One M8 × 1.25 fastener closes a two-jaw cable clamp, pulling 11.9 kN at 19 N·m, outdoors; 200,000 are made a year. Measured from the underside of its head, a plastic collar with an 8.4 mm bore slides and rocks on it between 27.8 and 29.8 mm, and the nut, 6.8 mm thick, has its near face at 49 mm with the jaws shut and 70.5 with them fully open, where it must still be fully engaged. The torque comes through plastic moulded round the head, inside a hexagon for a 17 mm spanner, moulded 16.9 across at the bearing end and tapering 0.5° a side, and that plastic needs at least 2 mm of wall.

Open, the nut's far face is at 77.3 mm, so 82 mm of length leaves 4.7 past it, enough for the end chamfer. The thread is 45 mm long and starts at 37: it is 12 mm ahead of the nut when shut, and the collar stays on plain shank.

The head is made for plastic, not for a spanner. A standard M8 hexagon, 13 mm across and 5.3 high, would leave just under 2 mm of wall and little height to bear on. Mine is 12 across, which leaves about 2.4, and 10 high to spread the torque. Both its ends are chamfered, so the moulding can lock round the corners.

The pull gives 11.9 kN / 36.6 mm² = 324 MPa, about half the yield of class 8.8. So it is 23MnB4, cold headed with a rolled thread, quenched and tempered, then zinc plated.

The part in CadQuery (millimetres):

```python
"""Bolt."""

import math

import cadquery as cq

THREAD = 8
PITCH = 1.25
BOLT_L = 82
HEX_CHAMFER = 0.8
HEAD_AF = 12
HEAD_H = 10


def hexagon(flats, height):
    """A hexagon with both ends chamfered at 30 degrees."""
    r = flats / 2
    envelope = (
        cq.Workplane("XZ")
        .polyline([
            (0, 0),
            (r - 0.1, 0),
            (r + 1.3, HEX_CHAMFER),
            (r + 1.3, height - HEX_CHAMFER),
            (r - 0.1, height),
            (0, height),
        ])
        .close()
        .revolve(360, (0, 0, 0), (0, 1, 0))
    )
    return (
        cq.Workplane("XY")
        .polygon(6, flats / math.cos(math.pi / 6))
        .extrude(height)
        .intersect(envelope)
    )


result = (
    cq.Workplane("XY")
    .circle(THREAD / 2)
    .extrude(-BOLT_L)
    .faces("<Z")
    .chamfer(PITCH / 2)
    .union(hexagon(HEAD_AF, HEAD_H))
)
```
